Our single-coil motor can start backward. This part must stop that, and stay silent when the motor runs correctly.

It rides on the first gear cluster's hub, 3.8 mm across. Take the hub's axis and the end of the cluster's pinion as datum. Angles count from the line to the rotor, counter-clockwise seen from the output. The rotor's 10-tooth steel pinion is 7.5 mm away, 3.75 mm across its tips, and reaches 2.2 mm above the datum. A fixed 2.02 mm pin stands at 9.24 mm and -48.1°, up to 4.7 mm high.

In correct running the cluster turns clockwise. A hairpin spring, 2.75 mm inside its coil, must be carried 5.6 mm from the axis. Its legs pinch the hub from 2.8 mm up, and drag with only 0.05 N mm. A spacer 7 mm across fills the hub's end from 3.85 mm. The gear cover is at 6.1 mm. Greased, indoors; 20,000 a year.

With 0.05 N mm of drag, the arm must be light and slide easily. Acetal does both, and moulding makes ring, fork, pawl and spring peg in one piece.

A fork round the fixed pin limits the swing to 12°. In correct running the pawl's edge lies at -20°, and its corner, 6.5 mm out, clears the pinion's tips by 0.75 mm. Backward, the edge swings to -8° and the corner reaches 0.5 mm inside the tip circle, so a tooth strikes it and the rotor rebounds.

The plate is 1.4 mm thick, within the pinion's height. The ring is 2.7 mm long, to keep the arm square on the hub, with a 4.0 mm bore for 0.2 mm of play. It also holds the spring at its working height.

The peg is 2.5 mm at its tip, loose in the spring's coil, and 5.75 mm long. It ends close under the cover, so the spring cannot climb off. Ring, peg and bore have 0.6° of draft.

CAD program (CadQuery, mm):

```python
"""One-way arm. Friction drags it along with the first cluster, as far as its fork allows on the key pin. The right way round it lies clear of the rotor.
The wrong way it swings into the rotor's pinion, a tooth strikes its arc square on, and the rotor rebounds.
z = 0 is the arm's face toward the cluster's pinion, 0.1 mm above the brief's datum."""

import math
import cadquery as cq


def polar(radius, angle):
    return radius * math.cos(math.radians(angle)), radius * math.sin(math.radians(angle))


def bearing(target, origin):
    return math.degrees(math.atan2(target[1] - origin[1], target[0] - origin[0]))


def angle_between(radius_a, radius_b, distance):
    """Angle at the motor's axis between two axles that stand this far apart."""
    return math.degrees(math.acos((radius_a**2 + radius_b**2 - distance**2) / (2 * radius_a * radius_b)))


PRESS = 0.02  # on a ground pin in a reamed H7 hole
FLOAT = 0.25  # end play at each thrust face
SET_FLOAT = 0.1  # the same, between two shoulders of one piece
PIN_D = 2  # reamed seats of the axles
CAN_L = 15.5
KEY_R = 7
KEY_XY = (KEY_R, 0)
CUP_H = 13.7
COVER_Z = CAN_L + CUP_H
STAGES = [
    (0.3, 10, 40, 0.25),
    (0.3, 16, 40, 0.2),
    (0.3, 16, 40, 0.2),
    (0.3, 16, 40, 0.2),
    (0.3, 17, 34, 0.2),
    (0.4, 12, 40, 0.3),
    (0.3, 16, 72, 0.2),
]
CENTRES = [m * (small + large) / 2 for m, small, large, shift in STAGES]
CLUSTER_R, DRIVE_R, DRIVE_ANGLE = 11.5, 14.9, 118
AXLE_RADII = [CENTRES[0], CLUSTER_R, CLUSTER_R, CLUSTER_R, DRIVE_R]
AXLE_SPACING = [angle_between(a, b, c) for a, b, c in zip(AXLE_RADII, AXLE_RADII[1:], CENTRES[1:])]
CLUSTER_XY = [polar(r, DRIVE_ANGLE + sum(AXLE_SPACING[k:])) for k, r in enumerate(AXLE_RADII[:4])]
LEVEL_Z = [18.8 + 2.15 * k for k in range(4)]  # rear faces of the clusters' wheels
CLUSTER_WHEEL_T = 1.5
CLUSTER_PINION_L = (2.8, 2.4, 2.4, 2)
CLUSTER_HUB_D = 3.8
ARM_T, ARM_RING_D, ARM_RING_L, ARM_PLAY = 1.4, 6.4, 2.7, 0.2
PAWL_R = 6.5
PAWL_EDGE = -20
ARM_SWING = 12
PRONG_ANGLE, PRONG_OVERHANG, FORK_DEPTH = 9, 1, 1.4
PEG_R, PEG_ANGLE, PEG_D = 5.6, -52, 2.5
ARM_Z = LEVEL_Z[0] + CLUSTER_WHEEL_T + CLUSTER_PINION_L[0] + SET_FLOAT
ARM_HEADING = bearing((0, 0), CLUSTER_XY[0])
KEY_REACH, KEY_BEARING = math.dist(KEY_XY, CLUSTER_XY[0]), bearing(KEY_XY, CLUSTER_XY[0]) - ARM_HEADING


def sector(radius, start, end):
    return (
        cq.Workplane("XY")
        .lineTo(*polar(radius, start))
        .threePointArc(polar(radius, (start + end) / 2), polar(radius, end))
        .close()
        .extrude(ARM_T)
    )


def drafted(length, angle=1):
    return length * math.tan(math.radians(angle))


pin = math.degrees(math.asin((PIN_D + PRESS) / 2 / KEY_REACH))
gap = (KEY_BEARING - ARM_SWING - pin, KEY_BEARING + pin)
bore, peg_l = (CLUSTER_HUB_D + ARM_PLAY) / 2, COVER_Z - FLOAT - ARM_Z

fork_slot = sector(2 * KEY_REACH, *gap).cut(sector(KEY_REACH - FORK_DEPTH, *gap))
ring = cq.Solid.makeCone(ARM_RING_D / 2, ARM_RING_D / 2 - drafted(ARM_RING_L, 0.6), ARM_RING_L)
peg = cq.Solid.makeCone(
    PEG_D / 2 + drafted(peg_l, 0.6), PEG_D / 2, peg_l, pnt=cq.Vector(*polar(PEG_R, PEG_ANGLE), 0)
)

arm = (
    sector(KEY_REACH + PRONG_OVERHANG, gap[0] - PRONG_ANGLE, gap[1] + PRONG_ANGLE)
    .cut(fork_slot)
    .union(sector(PAWL_R, KEY_BEARING, PAWL_EDGE))
    .union(cq.Workplane(obj=ring))
    .union(cq.Workplane(obj=peg))
    .cut(cq.Workplane(obj=cq.Solid.makeCone(bore, bore - drafted(ARM_RING_L, 0.6), ARM_RING_L)))
)

result = arm
```
